- Holds the outer ends of the right track's axles on a panel-cleaning robot. 200 a year.
- Datum: front axle, on the rail's inner face; x aft, z up, in mm.
- Front: a flange bearing for a 15 mm shaft seats on the inner face, with M5 bolts at x ±26.5. The shaft's end stands 2 mm past that face.
- Rear: an 8 mm axle end at x 680 needs 6 mm of travel either way. A steel plate, 36 high, lies flat outside it, from x 655 to 722, with M4 screws at x 662 and 700, z ±10. Its rear end folds inboard round the rail's end, so the rail must stop by x 716.
- M6 chassis posts meet the inner face at (215, 9) and (473, 9).
- A roller plate behind needs M4 screws at (277, −10) and (411, −10).
- The belt runs 17 inboard; the glass is 71 below the axle.
- A hot belt presses the rail lengthwise with 1,070 N.
- Outdoor, wet.

This is a long strut with holes, so I cut it by laser from 3 mm 5052 and fold it to a channel, then powder coat it.

The lengthwise load settles the section. A flat 50 × 3 strip would buckle between the posts, 258 mm apart, at about 1,170 N, hardly above the 1,070 N it must take. Two 13 mm flanges raise its stiffness about twentyfold. They point outward, away from the belt. The web is 50 mm high because the bends take 6 mm at each edge, and the 38 mm left flat must seat the 36 mm plate.

At the front, an 18 mm hole clears the shaft, and the web runs on as a rounded nose to x −34 so that it backs the flange bearing's bolt. At the rear, a slot 8.4 mm wide gives the axle its 12 mm of travel, and four 5.4 mm holes take press-in M4 nuts. Five slots of 66 × 20 mm open the web between the fixings.

CAD program (CadQuery, mm):

```python
"""Right rail."""

import cadquery as cq

SIDES = -1, 1
FRAME_T = 3
CLEAR = {3: 3.4, 4: 4.5, 5: 5.5, 6: 6.6, 8: 8.4}
CLINCH = {4: (5.4, 7.9, 2), 5: (6.4, 8.7, 2), 6: (8.7, 11, 4)}  # hole, body, height
AXLE_Z, WHEELBASE = 71, 680
MID_X = 344  # middle of the slots, the posts and the roller plate's screws
RAIL_H = 50
RAIL_FLANGE = 13
RAIL_FROM = -8
RAIL_TO = 715
RAIL_NOSE = -34
RAIL_SLOT, RAIL_SLOT_PITCH = (66, 20), 88
SPACERS = [(MID_X + k * 129, AXLE_Z + 9) for k in SIDES]
ROLLER_PLATE_SCREWS = [(MID_X + k * 67, AXLE_Z - 10) for k in SIDES]
FLANGE_BEARING_HOLES = 53
TENSION_TRAVEL = 6
TENSION_SCREWS = [(x, AXLE_Z + k * 10) for x in (662, 700) for k in SIDES]


def below(points):
    return [(x, z - AXLE_Z) for x, z in points]


flat, slot_xs = RAIL_H / 2 - 2 * FRAME_T, [MID_X + k * RAIL_SLOT_PITCH for k in (-3, -2, 0, 2, 3)]

nose = cq.Workplane("XZ").slot2D(-2 * RAIL_NOSE, 2 * flat - 2).extrude(-FRAME_T)

rail = (
    cq.Workplane("XY", origin=(RAIL_FROM, 0, 0))
    .box(RAIL_TO - RAIL_FROM, RAIL_FLANGE, RAIL_H, centered=(False, False, True))
    .edges("|X and <Y")
    .fillet(2 * FRAME_T)
    .faces("<X or >X or >Y")
    .shell(-FRAME_T)
    .union(nose)
)

holes = (
    cq.Workplane("XZ")
    .circle(9)
    .pushPoints([(k * FLANGE_BEARING_HOLES / 2, 0) for k in SIDES])
    .circle(CLEAR[5] / 2)
    .pushPoints([(x, 0) for x in slot_xs])
    .slot2D(*RAIL_SLOT)
    .pushPoints([(WHEELBASE, 0)])
    .slot2D(2 * TENSION_TRAVEL + CLEAR[8], CLEAR[8])
    .pushPoints(below(SPACERS))
    .circle(CLEAR[6] / 2)
    .pushPoints(below(ROLLER_PLATE_SCREWS))
    .circle(CLEAR[4] / 2)
    .pushPoints(below(TENSION_SCREWS))
    .circle(CLINCH[4][0] / 2)
    .extrude(-FRAME_T)
)

result = rail.cut(holes)
```
